- Job: passes the level from one rod to another at the elbow of a palletizing robot, so that the gripper never tilts.
- Datum: the hub's axis and middle plane. Hub bearings: two tapered, 40 × 68 × 19, 4 mm between their cups. A 72 × 8 shaft seal sits inboard; outboard, a 92 mm cap has four M4 screws on an 80 circle.
- Rear rod pin: 196 behind, 214 above; rod's middle plane 56 outboard.
- Front rod pin: 408 ahead, 177 above; rod's middle plane 63 inboard.
- Rod eyes are 54 thick and need 3 mm of air. Each pin has a root 35 across and 34 long, pressed in, and an M10 screw from behind through a 76 mm plate, whose spigot is 24 across and 1.5 long.
- Each rod carries up to 5 kN standing and about 25 kN in an emergency stop.
- Every kilogram loads the shoulder drive, so spare metal must go.
- 150 a year.

The two rods pull in planes 119 mm apart, so the piece is twisted and bent sideways as well as in its own plane. Ductile iron, more than twice as stiff as aluminium, suits that. At 150 a year it is sand-cast flat.

The body is a 30 mm plate opened by one large window, which leaves ribs between the three pivots and saves weight. Along the top edge runs a rim 16 wide and 44 deep across the plate, where depth resists sideways bending best.

The pin bosses are 98 across and 50 long. They face opposite ways, the rear one outboard and the front one inboard, and each ends 3 mm short of its rod's eye. In a sharp inner corner the mould's sand crumbles and stress gathers, so the bosses and the rim leave the plate in 3 mm fillets. Each boss has its fillets on a collar 110 across and as thick as the plate; the two collars cost about half a kilogram. The collar round the hub lies level with the plate, since the window leaves no room for a fillet beside it, and the hub leaves this collar in a 5 mm fillet. Where the plate's edges run into the collars the corners stay plain, as they are open by about 130° or more. Four short corners of about 60° are still sharp, where the rim's inner side runs into the bosses on both faces of the plate; they need 3 mm fillets too, before the pattern is made.

The hub is bored from both sides and honed to 68. A 4 mm rib remains between the cups, opened to 60 so that it clears the bearing cages. The seal has its own 72 mm step on the inboard side.

CAD program (CadQuery, mm):

```python
"""Triangle, drawn about its casting's parting plane: z = 0 lies 4 mm inboard of the hub's middle plane.

x points behind, y up and z outboard. Sizes that end in _AT count from the robot's middle plane.
"""

import math
import cadquery as cq

REAR_LEVER, REAR_ANGLE = 290, 47.5  # the triangle's rear arm
FRONT_LEVER, FRONT_ANGLE = 445, 156.5  # the triangle's front arm
DRAFT = 1.5  # degrees
STOCK = 3  # left on a casting for the mill
LEAD_IN = 0.8  # chamfer at the mouth of each seat
DRILL_POINT = 118
PITCH = {3: 0.5, 4: 0.7, 5: 0.8, 6: 1, 8: 1.25, 10: 1.5, 12: 1.75, 16: 2, 20: 2.5}  # ISO 261 coarse
CLEAR = {3: 3.4, 4: 4.5, 5: 5.5, 6: 6.6, 8: 9, 10: 11, 12: 13.5, 16: 17.5, 20: 22}  # ISO 273 medium
HUB_BEARING_OD = 68  # 32008
HUB_SEAL_OD, HUB_SEAL_WIDTH = 72, 8
EYE_RIB = 2  # half the rib between a pair of cups; a pack of shims as thick stands between their cones
SEAL_ROOM = 0.5  # a lip seal stands this far inside its bore
EYE_HALF = 27
REAR_ROD_AT, FRONT_ROD_AT, EYE_GAP = 268, 149, 3
PIN_BOSS, PIN_D, PIN_LONG, PIN_POCKET = (98, 50), 35, 34, 41
KEEPER_RECESS = (28, 2)
TRIANGLE_AT, TRIANGLE_HALF, TRIANGLE_RIM = 208, 15, (16, 22)
TRIANGLE_OUTLINE = ((-400, 128), (-10, -42), (52, -6), (226, 188), (180, 246), (-400, 208))
TRIANGLE_WINDOW = ((-410, 180, 22), (-62, 34, 26), (-22, 88, 60), (38, 66, 20), (150, 214, 30))
ROOT = 3  # fillet where the pin bosses and the rim leave the plate
ROOT_AT = TRIANGLE_HALF - 0.2  # fillets and collars start just under the plate's faces, so that no two faces coincide
PIN_COLLAR = 110  # round each pin boss, to carry its fillets
TRI_HUB_D = 108
TRI_HUB_AT = 212
TRI_HUB_HALF = 31
HUB_CAP_CIRCLE = 80
HUB_RIB_BORE = 60  # the rib between the hub's cups clears their cages


def polar(radius, angle):
    return radius * math.cos(math.radians(angle)), radius * math.sin(math.radians(angle))


def outline(path, *corners):
    """A closed wire on a workplane through corners (x, y); a third number rounds that corner."""
    points = [cq.Vector(c[0], c[1]) for c in corners]
    for k, (corner, here) in enumerate(zip(corners, points)):
        start, arc = here, None
        if len(corner) > 2:
            radius = corner[2]
            back, on = (points[k - 1] - here).normalized(), (points[(k + 1) % len(points)] - here).normalized()
            half = back.getAngle(on) / 2
            run = radius / math.tan(half)
            start, end = here + back * run, here + on * run
            crown = here + (back + on).normalized() * (radius / math.sin(half) - radius)
            arc = (crown.x, crown.y), (end.x, end.y)
        path = path.lineTo(start.x, start.y) if k else path.moveTo(start.x, start.y)
        if arc:
            path = path.threePointArc(*arc)
    return path.close()


def turned(*profile):
    """A body of revolution about z through corners (radius, z)."""
    return outline(cq.Workplane("XZ"), *profile).revolve(360, (0, 0, 0), (0, 1, 0))


def barrel(diameter, low, high, edge, collar, collar_edge, root):
    """A cast boss about z, with draft from the plane z = 0, and a collar that carries the fillets at its root."""
    slope = math.tan(math.radians(DRAFT))
    radius, wide = diameter / 2, collar / 2 - slope * ROOT_AT
    neck = radius - slope * ROOT_AT
    return turned(
        (0, low),
        (radius + slope * low, low, edge),
        (neck, -ROOT_AT, root),
        (wide, -ROOT_AT, collar_edge),
        (collar / 2, 0),
        (wide, ROOT_AT, collar_edge),
        (neck, ROOT_AT, root),
        (radius - slope * high, high, edge),
        (0, high),
    )


UP = 1
DOWN = -1


def seat_cut(at, out, face, steps):
    """The metal that leaves each bore open and comes off its face."""
    x, y, z = at
    profile, top = [(0, STOCK + 1), (face / 2, STOCK + 1), (face / 2, 0)], 0
    for d, depth, finish in steps:
        if finish in ("hone", "fit"):
            profile += [(d / 2 + LEAD_IN, top), (d / 2, top - LEAD_IN)]
        else:
            profile.append((d / 2, top))
        profile.append((d / 2, -depth))
        top = -depth
    profile.append((0, top))
    return turned(*[(r, z + out * h) for r, h in profile]).translate((x, y, 0))


REAR_BOSS_FACE = REAR_ROD_AT - EYE_HALF - EYE_GAP
BOSS_D, BOSS_LONG = PIN_BOSS


def pin_seats(x, y, z, out):
    """The blind bore of a rod pin, and the face behind it for the keeper and its screw."""
    return [
        ((x, y, z), out, BOSS_D, ((PIN_D, PIN_LONG + 1, "hone"), (PIN_D - 2 * STOCK, PIN_POCKET, "cast"))),
        ((x, y, z - out * BOSS_LONG), -out, BOSS_D, ((*KEEPER_RECESS, "cast"), (CLEAR[10], BOSS_LONG - PIN_POCKET + 2, "clear"))),
    ]


TRI_REAR, TRI_FRONT = polar(REAR_LEVER, REAR_ANGLE), polar(FRONT_LEVER, FRONT_ANGLE)
TRI_HUB = TRI_HUB_AT - TRIANGLE_AT
TRI_REAR_FACE, TRI_FRONT_FACE = REAR_BOSS_FACE - TRIANGLE_AT, FRONT_ROD_AT + EYE_HALF + EYE_GAP - TRIANGLE_AT
HUB_STEPS = ((HUB_BEARING_OD, TRI_HUB_HALF - EYE_RIB, "hone"), (HUB_RIB_BORE, TRI_HUB_HALF + EYE_RIB + 1, "clear"))
TRIANGLE_SEATS = [
    *pin_seats(*TRI_REAR, TRI_REAR_FACE, UP),
    *pin_seats(*TRI_FRONT, TRI_FRONT_FACE, DOWN),
    ((0, 0, TRI_HUB + TRI_HUB_HALF), UP, TRI_HUB_D, HUB_STEPS),
    ((0, 0, TRI_HUB - TRI_HUB_HALF), DOWN, TRI_HUB_D, ((HUB_SEAL_OD, HUB_SEAL_WIDTH + SEAL_ROOM, "fit"), *HUB_STEPS)),
]


def triangle_plate():
    """The cast plate with its window, drafted from the parting plane."""
    deep = TRIANGLE_HALF + 1
    sill = outline(cq.Workplane("XY"), *TRIANGLE_WINDOW).val()
    mouth = sill.offset2D(deep * math.tan(math.radians(3)), "intersection")[0].translate(cq.Vector(0, 0, deep))
    window = cq.Workplane(obj=cq.Solid.makeLoft([sill, mouth], True))
    return (
        outline(cq.Workplane("XY"), *[(*corner, 8) for corner in TRIANGLE_OUTLINE])
        .extrude(TRIANGLE_HALF, taper=3)
        .cut(window)
        .faces(">Z")
        .edges()
        .fillet(4)
        .mirror("XY", union=True)
    )


def triangle_rim():
    (x0, y0), (x1, y1) = TRIANGLE_OUTLINE[-1], TRIANGLE_OUTLINE[-2]
    long, (wide, deep), slope = math.dist((x0, y0), (x1, y1)) - 12, TRIANGLE_RIM, math.tan(math.radians(DRAFT))  # the rim ends inside the pin bosses
    crest, foot = wide / 2 - deep * slope, wide / 2 - ROOT_AT * slope
    half = ((crest, deep, 4), (-crest, deep, 4), (-foot, ROOT_AT, ROOT), (-foot - 5, ROOT_AT))  # the plate lies on one side only
    section = ((wide / 2, 0), *half, *[(y, -z, *radius) for y, z, *radius in reversed(half)])
    return (
        outline(cq.Workplane("YZ", origin=(-long / 2, 0, 0)), *section)
        .extrude(long)
        .rotate((0, 0, 0), (0, 0, 1), math.degrees(math.atan2(y1 - y0, x1 - x0)))
        .translate(((x0 + x1) / 2, (y0 + y1) / 2, 0))
    )


hub = barrel(TRI_HUB_D, TRI_HUB - TRI_HUB_HALF - STOCK, TRI_HUB + TRI_HUB_HALF + STOCK, 6, TRI_HUB_D + 26, 6, 5)
piece = triangle_plate().union(triangle_rim()).union(hub)
for (x, y), low in ((TRI_REAR, TRI_REAR_FACE - BOSS_LONG), (TRI_FRONT, TRI_FRONT_FACE)):
    boss = barrel(BOSS_D, low - STOCK, low + BOSS_LONG + STOCK, 4, PIN_COLLAR, 2, ROOT)  # its ends are rounded by 4, to leave room for the fillet
    piece = piece.union(boss.translate((x, y, 0)))

for seat in TRIANGLE_SEATS:
    piece = piece.cut(seat_cut(*seat))

# M4 holes for the hub's cap, threaded 10 deep
size, thread = 4, 10
drill = round(size - PITCH[size] + 0.01, 1) / 2
depth = thread + 3 * PITCH[size]
tap = turned(
    (0, 0.5),
    (size / 2, 0.5),
    (size / 2, -thread),
    (drill, -thread),
    (drill, -depth),
    (0, -depth - drill / math.tan(math.radians(DRILL_POINT / 2))),
).val()
cap_holes = (
    cq.Workplane("XY", origin=(0, 0, TRI_HUB + TRI_HUB_HALF))
    .polarArray(HUB_CAP_CIRCLE / 2, 45, 360, 4)
    .eachpoint(lambda loc: tap.moved(loc))
)

result = piece.cut(cap_holes)
```
